Rain that gets into the hollow housing round the robot's camera column must not run through the roof onto the electronics. Design the piece that lines the roof's opening and holds the water back.

Datum: the opening's centre on the roof's upper face, x forward. The plastic roof is 3 mm thick and its opening 113.6 by 94.6 mm, corners 6.3. When the roof is lowered, a plate of 104 by 76 mm on top of the column must pass through your piece. The plate's middle is at x −57.5, so the roof is held that far back until the plate is through, and then moved forward. Afterwards a foam plug, 10 mm thick, fills it round the 40 mm square column at x −29.5; the plug's underside lies 3 mm above the roof.

The housing leaves 16 mm above the roof at the rear. Below, fixings hang from the roof at x −78.5, 8 mm across. The piece carries no load but the plug's squeeze. It stays outdoors from −20 to +45 °C. We need 60 a year.

This is a dam with a clear passage. I make the inside 109 by 90 mm, so the 104 by 76 plate passes with 2.5 mm at each end and 7 at each side. A 2 mm wall brings the outside to 113 by 94, which leaves 0.3 mm all round in the roof's opening for adhesive.

The wall rises 12 mm above the roof, 4 mm under the limit. That gives the foam plug 9 mm of wall to press on, and water has to stand 12 mm deep before it gets over.

Below the roof a flange 2 mm thick reaches 8 mm beyond the wall. It gives a wide glued face against the roof's underside, and stops the piece when it is pushed up from below. Its rear edge is at x −64.5, 10 mm clear of the fixings.

At 60 a year a mould isn't worth its price. Powder-printed PA12 needs none, and takes the weather and the adhesive.

The model, in CadQuery:

```python
"""Roof upstand. Glued in from below; water that gets into the housing stays on the roof, and leaves under the housing's foot. The origin is on the roof's upper face, 5.5 behind the opening's centre."""

import cadquery as cq

SHELL_T = 3
UPSTAND, UPSTAND_R, UPSTAND_T, UPSTAND_H, UPSTAND_FLANGE = (-49, 60, 90), 4, 2, 12, 8  # the piece's inside: from x, to x, width; then its corner radius, wall, height above the roof and flange


def upstand_outline(grow=0):
    return (
        cq.Sketch()
        .push([(sum(UPSTAND[:2]) / 2, 0)])
        .rect(UPSTAND[1] - UPSTAND[0] + 2 * grow, UPSTAND[2] + 2 * grow)
        .reset()
        .vertices()
        .fillet(UPSTAND_R + grow)
        .reset()
    )


underside = cq.Workplane("XY", origin=(0, 0, -SHELL_T))
flange = underside.placeSketch(upstand_outline(UPSTAND_T + UPSTAND_FLANGE)).extrude(-UPSTAND_T)
wall = underside.placeSketch(upstand_outline(UPSTAND_T)).extrude(SHELL_T + UPSTAND_H)
opening = cq.Workplane("XY").placeSketch(upstand_outline()).extrude(2 * UPSTAND_H, both=True)

result = flange.union(wall).cut(opening)
```
